The top on which a radiotherapy patient lies is a sandwich of carbon sheets and foam. It needs an outer skin below and round the sides. Sizes in mm, from the axis of the docking face at its foot end, with z up from that face:

- The finished top is 400 wide, for the clinic's fixtures, and its upper face lies at z = 70.5.
- Two guards stand in the skin, round head and foot. Their outside is upright, measures 2,190 × 390, and ends 290 beyond the docking axis. They reach 36 below the upper face.
- A metal docking pad, Ø356 with its sides cut to 160 across and its corners rounded by 15, must reach through and stand 0.5 proud.
- The beam passes through: no metal, and no joints under the patient.
- Fluids must stay out, and the underside gets knocked by trolleys.
- The carbon sheets carry the patient.
- Four a year.

With the load taken by the carbon, the skin only has to be tight, tough and even for the beam. One sheet of polycarbonate, 4 thick and vacuum-formed, gives a tray of 2,200 × 400 × 70 without a joint. Polycarbonate takes knocks well, and one simple tool is enough for four a year.

The sheet doesn't keep its 4 everywhere. Over a tool with the inside's shape the keel touches first and stays near 4, while the sides are drawn from the margin between tool and clamping frame. If that margin is 100 wide, it has to cover the side's 50, the 20 that the tool runs on past the rim, and 100 of baseboard, so it ends near 4 × 100 / 170 = 2.4 on average. Over a tool made for 4 all round, that would leave the top about 3 short of its 400. The tool's sides and ends are therefore built out by the 1.6 that the wall loses, besides the usual allowance for shrinkage. The 2.4 is an estimate, so a first tray is measured, and the tool corrected until the outside is 2,200 × 400 at the rim.

The tray leaves 5 from its edge to the guards: at the rim, its own wall of 2.4 and 2.6 for adhesive. The sides lean by 1.5° to come off the tool, so this gap closes to 1.7 at the guards' foot, 36 lower. A wall of 4 would leave only 0.06 there. Between the guards the upper carbon sheet closes the top against the rim. It is 391.8 wide, which suits a wall of 4; its designer is asked for 0.2 less than the corrected tray measures inside its rim, about 395, so that 0.1 is left for adhesive on either side. Below, a flat 200 wide runs into arcs of radius 260, which rise 20 toward the sides, and the lower edge is rounded by 14. The sheet then stretches gently, and the beam meets no sharp step.

A window is routed for the docking pad, 0.3 larger all round. The pad's metal therefore seats directly on the couch, and the plastic is never clamped. Left open, the 0.3 would let fluids in from below. Once the pad is bonded in, the slot is therefore filled with an alkoxy-curing silicone that its maker approves for polycarbonate, since some other neutral kinds craze it, and wiped off level with the skin, 0.5 behind the pad's face.

CAD program (FreeCAD, mm):

```python
"""Table shell. z = 0 is the underside of its keel, 0.5 above the docking face; +x runs toward the foot end."""

import math
import FreeCAD as App
import Part
from FreeCAD import Vector

DRAFT = 1.5
LEAN = math.tan(math.radians(DRAFT))
TABLE_L, TABLE_W, TABLE_H, TABLE_FOOT = 2200, 400, 70, 295
TABLE_FLAT, TABLE_BILGE, TABLE_CORNER, TABLE_EDGE, TABLE_SKIN = 200, 260, 40, 14, 4
TABLE_SIDE = 2.4  # what forming leaves of the skin at sides and ends; the tool is built out by the rest
# the metal docking pad, which comes through the shell; gap: the window's play all round, which is filled with sealant
PAD_R, PAD_W, PAD_GAP = 178, 160, 0.3


def table_plan(inset, z):
    x0, x1 = TABLE_FOOT - TABLE_L + TABLE_CORNER, TABLE_FOOT - TABLE_CORNER
    y = TABLE_W / 2 - TABLE_CORNER
    r = TABLE_CORNER - inset
    centres = [(x1, y), (x0, y), (x0, -y), (x1, -y)]
    arcs = [
        Part.makeCircle(r, Vector(cx, cy, z), Vector(0, 0, 1), 90 * i, 90 * (i + 1))
        for i, (cx, cy) in enumerate(centres)
    ]
    edges = []
    for i, arc in enumerate(arcs):
        following = arcs[(i + 1) % 4]
        edges += [arc, Part.makeLine(arc.Vertexes[-1].Point, following.Vertexes[0].Point)]
    return Part.Wire(edges)


def table_section(inset):
    """Across the table: a flat keel and two arcs that rise to the sides."""
    x, y, r = TABLE_FOOT + 20, TABLE_FLAT / 2, TABLE_BILGE - inset
    low, mid, high = TABLE_BILGE - r, TABLE_BILGE, TABLE_BILGE + r
    return Part.Face(Part.Wire([
        Part.LineSegment(Vector(x, -y, low), Vector(x, y, low)).toShape(),
        Part.Arc(Vector(x, y, low), Vector(x, y + r, mid), Vector(x, y, high)).toShape(),
        Part.LineSegment(Vector(x, y, high), Vector(x, -y, high)).toShape(),
        Part.Arc(Vector(x, -y, high), Vector(x, -y - r, mid), Vector(x, -y, low)).toShape(),
    ]))


def table_body(inset=0.0, side=0.0, past=0.0):
    """The tabletop's underside; z = 0 at its keel. side: the inset of sides and ends."""
    bottom = table_plan(side + (TABLE_H + 5) * LEAN, -5)
    top = table_plan(side - past * LEAN, TABLE_H + past)
    table = Part.makeLoft([bottom, top], True, True)
    table = table.common(table_section(inset).extrude(Vector(-(TABLE_L + 40), 0, 0))).Solids[0]
    # the outline of the underside, without the two lines where the flat keel meets the arcs
    outline = [
        e for e in table.Edges
        if e.CenterOfMass.z < 30 and abs(abs(e.CenterOfMass.y) - TABLE_FLAT / 2) > 1
    ]
    return table.makeFillet(TABLE_EDGE - inset, outline)


PAST = 20  # how far a forming tool runs on past the trimmed edges


def pad_window(grow=0.0):
    r, y = PAD_R + grow, PAD_W / 2 + grow
    x = math.sqrt(r**2 - y**2)
    plan = Part.Face(Part.Wire([
        Part.LineSegment(Vector(-x, -y, 0), Vector(x, -y, 0)).toShape(),
        Part.Arc(Vector(x, -y, 0), Vector(r, 0, 0), Vector(x, y, 0)).toShape(),
        Part.LineSegment(Vector(x, y, 0), Vector(-x, y, 0)).toShape(),
        Part.Arc(Vector(-x, y, 0), Vector(-r, 0, 0), Vector(-x, -y, 0)).toShape(),
    ]))
    window = plan.translated(Vector(0, 0, -1)).extrude(Vector(0, 0, TABLE_SKIN + 2))
    corners = [e for e in window.Edges if abs(e.Vertexes[0].Z - e.Vertexes[-1].Z) > 1]
    return window.makeFillet(15 + grow, corners)


shell = table_body()
shell = shell.cut(table_body(TABLE_SKIN, TABLE_SIDE, PAST))
shell = shell.cut(pad_window(PAD_GAP))

result = shell
Part.show(result)
```
